The nose closes the front of a robot's gripper over its finger drive. z is from the tool flange, x along the fingers' travel, y up. One is needed.

- Shell behind: round, 160 mm, 3 mm wall, ends at z 66, with a ridge on top up to y 83. Its wall has 3.4 mm holes at z 58, in the directions (±44, −40).
- Drive plate: top at z 86, with 3.4 mm holes at (±44, ±40) over M3 threads.
- Pinions: 26 mm across at (14, 30.5) and (−14, −30.5), up to z 100; the screw heads on them, within 17 mm across, reach z 103.
- Finger carriers: 40 mm wide, slide along x out to ±65, and rise through the nose from z 101 to 152.
- A camera stands below y −68, from z 92.
- A teach button, 7 mm stem, 11 mm square cap, within a hand's reach on top.
- Light knocks against tables; oil mist.

A hollow shape that goes from round to flat, made once, suits nylon powder printing.

The shell starts at 160 mm round to meet the gripper and tapers by z 117 to 148 x 64 mm. That clears the pinions inside and stays away from the camera. Walls are about 3 mm. A channel 42 mm wide runs right across from z 100.5, so the carriers pass with 1 mm on each side; a lip on either side of it rises to z 138 and guards them.

Four wells, 12 mm inside, lead M3 screws down to a 4 mm floor that rests on the drive plate, so the screws clamp plastic on metal. At the bottom two lugs reach inside the rear shell's wall and take threaded inserts, which keep that seam shut. Each lug's outer face runs up to z 76, which roots the lug in the nose's wall over about 8 mm. If the face ended at z 69, with the top slanting away from the wall, the lug would hang on a neck only 2 to 3 mm high, some 10 mm from its screw, and could snap off when the screw is tightened.

The top ridge runs on from the shell and falls at 43 degrees in three steps. The teach button has its 7.2 mm hole on this slope, facing the operator. A shallow rimmed pocket lies below it.

The model, in FreeCAD:

```python
"""Gripper nose."""

import math
import FreeCAD as App
import Part
from FreeCAD import Vector

GRIP_R = 80
GRIP_WALL = 3
NOSE_Z = 66
WING_Z = 117
LIP_Z = 138
HOOD_TOP = 83
SIDE_SCREW_Z = 58
GRIP_POST = (44, 40)
PLATE_Z = 82
PLATE_T = 4
PLATE_TOP = PLATE_Z + PLATE_T
NOSE_SLOPE = 43
CLEAR = {2.5: 2.9, 3: 3.4, 4: 4.5, 5: 5.5, 6: 6.6, 8: 9}


def frame(origin, z, x):
    return App.Placement(origin, App.Rotation(x, z.cross(x), z, "ZXY"))


def pos(x, y, z):
    return App.Placement(Vector(x, y, z), App.Rotation())


def spots(points, z=0):
    return [pos(x, y, z) for x, y in points]


def corners(dx, dy, x=0, y=0):
    return [(x + i * dx / 2, y + j * dy / 2) for i in (-1, 1) for j in (-1, 1)]


def holes(places, d, depth):
    """Round holes, each down from its place."""
    return [Part.makeCylinder(d / 2, depth, Vector(0, 0, -depth)).transformed(p.toMatrix()) for p in places]


def bosses(places, d, height):
    return [Part.makeCylinder(d / 2, height).transformed(p.toMatrix()) for p in places]


def slab(x0, x1, y0, y1, z0, z1):
    return Part.makeBox(x1 - x0, y1 - y0, z1 - z0, Vector(x0, y0, z0))


def rounded_slab(dx, dy, z0, z1, radius):
    """A slab centred on the z axis, with its upright edges rounded."""
    block = slab(-dx / 2, dx / 2, -dy / 2, dy / 2, z0, z1)
    return block.makeFillet(radius, [e for e in block.Edges if e.BoundBox.ZLength > 1])


def outline(points):
    """A face through points."""
    return Part.Face(Part.makePolygon(points + points[:1]))


def oval(z, reach, half, n):
    """A closed section at height z, from -reach to reach along x; n: 2 is an ellipse, 3 is full."""
    turns = [k * math.pi / 200 for k in range(201)]
    fine = [Vector(reach * abs(math.sin(t)) ** (2 / n), half * math.copysign(abs(math.cos(t)) ** (2 / n), math.cos(t)), z) for t in turns]
    run = [0]
    for a, b in zip(fine, fine[1:]):
        run.append(run[-1] + (b - a).Length)
    step = run[-1] / 12
    points = [Vector(0, half, z)]
    for k in range(1, 12):
        s = step * k
        i = max(j for j, r in enumerate(run) if r <= s)
        points.append(fine[i] + (fine[i + 1] - fine[i]) * ((s - run[i]) / (run[i + 1] - run[i])))
    points.append(Vector(0, -half, z))

    # poles of the cubic spline through the points, level at both ends with a speed of one step per knot
    lead = Vector(step / 3, 0, 0)
    poles = [points[0], points[0] + lead, *points[1:12], points[12] + lead, points[12]]
    for _ in range(40):
        poles[2] = (points[1] * 12 - poles[1] * 3 - poles[3] * 2) / 7
        for i in range(2, 11):
            poles[i + 1] = (points[i] * 6 - poles[i] - poles[i + 2]) / 4
        poles[12] = (points[11] * 12 - poles[13] * 3 - poles[11] * 2) / 7

    edges = []
    for way in (1, -1):
        curve = Part.BSplineCurve()
        curve.buildFromPolesMultsKnots([Vector(way * p.x, way * p.y, z) for p in poles], [4] + [1] * 11 + [4], [float(k) for k in range(13)], False, 3)
        edges.append(curve.toShape())
    return Part.Wire(edges)


GRIP_POSTS = corners(2 * GRIP_POST[0], 2 * GRIP_POST[1])
NOSE_LUGS = [frame(Vector(k * GRIP_POST[0], -GRIP_POST[1], 0).normalize() * GRIP_R + Vector(0, 0, SIDE_SCREW_Z), Vector(k * GRIP_POST[0], -GRIP_POST[1], 0), Vector(0, 0, -1)) for k in (-1, 1)]
NOSE_LUG_IN = GRIP_WALL + 0.4


def nose_body(wall=0):
    rows = [(NOSE_Z, GRIP_R, GRIP_R, 2), (83, 78, 65, 2.4), (100, 76, 49, 2.9), (WING_Z - wall, 74, 32 + wall, 3.6)]  # z, half width, half height, fullness
    sections = [oval(z, x - wall, y - 1.35 * wall if z > NOSE_Z else y - wall, n) for z, x, y, n in rows]
    return Part.makeLoft(sections, True, False, False, 8)


NOSE_FACE = frame(Vector(0, HOOD_TOP + 1, NOSE_Z + 2), Vector(0, math.cos(math.radians(NOSE_SLOPE)), math.sin(math.radians(NOSE_SLOPE))), Vector(-1, 0, 0))  # its y runs along the slope
BUTTON_AT, NOSE_SEAT, WELL_RIM_D = NOSE_FACE * pos(0, 20, 0), PLATE_TOP + 4, 16


def nose_inserts():
    return raised(NOSE_LUGS, -NOSE_LUG_IN)


def raised(places, height):
    return [p * pos(0, 0, height) for p in places]


run = math.tan(math.radians(NOSE_SLOPE))
nose = nose_body()
nose = nose.fuse(slab(-42, 42, -33, 33, WING_Z - 5, LIP_Z)).removeSplitter()
for half, top in ((34, HOOD_TOP - 6), (25, HOOD_TOP - 2), (16, HOOD_TOP + 1)):  # the ridge runs down the slope in three steps
    foot = NOSE_Z + 2 + (top - 32) / run
    profile = [(50, NOSE_Z), (top - 1, NOSE_Z), (top, NOSE_Z + 2), (32, foot), (25, foot - 12)]
    ridge = outline([Vector(-half, y, z) for y, z in profile]).extrude(Vector(2 * half, 0, 0))
    nose = nose.fuse(ridge).removeSplitter()

room = nose_body(GRIP_WALL).cut(holes(spots(GRIP_POSTS, WING_Z), WELL_RIM_D, WING_Z - PLATE_TOP))
# round the screws' wells
body = nose_body(-1.8)
rims = [boss.common(body) for boss in bosses(spots(GRIP_POSTS, PLATE_TOP), WELL_RIM_D, WING_Z - PLATE_TOP - 2)]
nose = nose.fuse(rims).removeSplitter()
nose = nose.cut(room)

for place in NOSE_LUGS:  # inside the rear shell's wall, and rooted in the nose's own up to z 76
    profile = [(-NOSE_LUG_IN, -6), (-NOSE_LUG_IN, 18), (-NOSE_LUG_IN - 7, 20), (-NOSE_LUG_IN - 7, -6)]  # outward, along the tool's axis
    lug = outline([Vector(-up, -4.5, out) for out, up in profile]).extrude(Vector(0, 9, 0))
    nose = nose.fuse(lug.transformed(place.toMatrix())).removeSplitter()
nose = nose.cut(holes(nose_inserts(), 4, 6))
nose = nose.cut(slab(-GRIP_R, GRIP_R, -21, 21, PLATE_TOP + 14.5, LIP_Z))  # the carriers' channel
nose = nose.cut(holes(spots(GRIP_POSTS, WING_Z), WELL_RIM_D - 4, WING_Z - NOSE_SEAT))
nose = nose.cut(holes(spots(GRIP_POSTS, NOSE_SEAT), CLEAR[3], 5))

# a pocket with a raised rim
pocket_at = (NOSE_FACE * pos(0, 46, 0)).toMatrix()
nose = nose.fuse(rounded_slab(27, 29, -1, 3, 8.5).transformed(pocket_at)).removeSplitter()
nose = nose.cut(rounded_slab(22, 24, -4, 3, 6).transformed(pocket_at))
nose = nose.cut(holes([BUTTON_AT], 7.2, 12))

result = nose.removeSplitter()
Part.show(result)
```
